Under each rear motor of a spraying drone hangs a sprayer on a 28 mm tube, which must fold inward along the arm for transport and stop at 15° outward from vertical in use. The mount joins it to the arm. Take the centre of the arm's flat underside as datum; the face is 70 mm along the arm and 59 mm across, with M4 threads at ±20 along and ±25 across. The tube pivots on an M6 bolt 26 mm below and 4 mm inboard, between friction pads that make it 32 mm wide. An 8 x 40 mm dowel pin serves as the stop. A knock of 50 N may hit the sprayer 325 mm from the pivot. Chemicals drip on everything. 10,000 a year.

Two cheeks under a plate are the same section all along, so the mount is sawn from a 6061-T6 extrusion. The plate is 59 mm wide and 3 mm thick, and the 3 mm cheeks stand 32 mm apart for the friction pads. The M4 screw heads lie outside the cheeks, where a key reaches them.

The stop pin must touch the tube 30 mm below the pivot when it leans by 15 degrees. That puts it 21 mm outboard and 50 mm below the arm's face. An outward knock of 50 N at 325 mm makes 16 N m, or 540 N on the pin. Shared by two cheeks, that is 11 MPa in each 8 x 3 mm hole. An inward knock just folds the tube against friction.

The holes for the pin are reamed to 7.97 mm, so it is held by its press fit. The length of 64 mm leaves nearly 7 mm of metal beside it.

The part in build123d (millimetres):

```python
"""Stalk mount. The origin lies on the arm's axis, 32 mm above the centre of its flat underside; x points outboard and z up."""

import math
from build123d import *

CLEAR = {3: 3.4, 4: 4.5, 5: 5.5, 6: 6.6}  # ISO 273 medium
PRESS = 0.03
KEEL_Z = -32
KEEL_SCREWS = (40, 50)
STALK_PIVOT = (-4, 0, -58)
STALK_LEAN = 15
STALK_D = 28
STALK_GAP = 32
UP = (0, 0, 1)
DOWN = (0, 0, -1)
NY = (0, -1, 0)
SIDES = (-1, 1)


def tan(degrees):
    return math.tan(math.radians(degrees))


def corners(size, at=(0, 0)):
    return [(at[0] + i * size[0] / 2, at[1] + j * size[1] / 2) for i in SIDES for j in SIDES]


def rect(w, h, r=0, *at):
    with BuildSketch() as sketch:
        with Locations(*(at or [(0, 0)])):
            RectangleRounded(w, h, r) if r else Rectangle(w, h)
    return sketch.sketch


def outline(points, r=0, inset=0):
    """A polygon, drawn in by inset, with its corners rounded."""
    area = sum(a[0] * b[1] - a[1] * b[0] for a, b in zip(points, [*points[1:], points[0]]))
    with BuildSketch() as sketch:
        Polygon(*(points if area > 0 else points[::-1]), align=None)
        if inset:
            offset(amount=-inset, kind=Kind.INTERSECTION)
        if r:
            fillet(sketch.vertices(), r)
    return sketch.sketch


def pad(sketch, z0, z1, draft=0, on=Plane.XY, mode=Mode.ADD):
    """Extrudes a sketch from z0 to z1 above a plane; with draft it narrows toward z1."""
    solid = extrude(sketch, abs(z1 - z0), dir=UP, taper=draft, mode=Mode.PRIVATE)
    add(on.location * Pos(0, 0, z0) * (solid if z1 > z0 else solid.mirror(Plane.XY)), mode=mode)


def hole(at, along, d, depth, ream=False):
    return {"at": tuple(at), "along": tuple(along), "d": d, "depth": depth, "ream": ream}


def drill(holes):
    """Drilled holes with their 118 degree points; threads plain, at the major diameter."""
    tools = []
    for h in holes:
        r, depth = h["d"] / 2, h["depth"]
        mouth = [(r, h["tap_depth"]), (h["tap"] / 2, h["tap_depth"]), (h["tap"] / 2, -0.5)] if "tap" in h else [(r, -0.5)]
        if "countersink" in h:
            mouth = [(r, h["countersink"] / 2 - r), (h["countersink"] / 2 + 0.5, -0.5)]
        bit = revolve(Plane.XZ * outline([(0, -0.5), (0, depth + r / tan(59)), (r, depth), *mouth]), Axis.Z, mode=Mode.PRIVATE)
        tools.append(Plane(h["at"], z_dir=h["along"]).location * bit)
    add(tools, mode=Mode.SUBTRACT)


def point(place, p=(0, 0, 0)):
    return (place * Pos(*p)).position


STALK_MOUNT_L = 64
STALK_CHEEK = 3
STOP_D = 8
STALK_STOP = point(Pos(*STALK_PIVOT) * Rot(0, -STALK_LEAN, 0), ((STALK_D + STOP_D) / 2, 0, -30))
STALK_MOUNT_HOLES = [*[hole((x, y, KEEL_Z), DOWN, CLEAR[4], 4) for x, y in corners(KEEL_SCREWS)],
                     hole((STALK_PIVOT[0], STALK_GAP / 2 + STALK_CHEEK, STALK_PIVOT[2]), NY, 6.2, STALK_GAP + 8),
                     hole((STALK_STOP.X, STALK_GAP / 2 + STALK_CHEEK, STALK_STOP.Z), NY, STOP_D - PRESS, STALK_GAP + 8, ream=True)]


def stalk_mount_section():
    return rect(KEEL_SCREWS[1] + 9, 3, 1, (0, KEEL_Z - 1.5)) + rect(STALK_CHEEK, 58, 1, *[(s * (STALK_GAP + STALK_CHEEK) / 2, KEEL_Z - 30) for s in SIDES])


section = stalk_mount_section()
x0 = -STALK_MOUNT_L / 2
x1 = STALK_MOUNT_L / 2
holes = STALK_MOUNT_HOLES

with BuildPart() as part:
    pad(section, x0, x1, on=Plane.YZ)
    drill(holes)

result = part.part
```
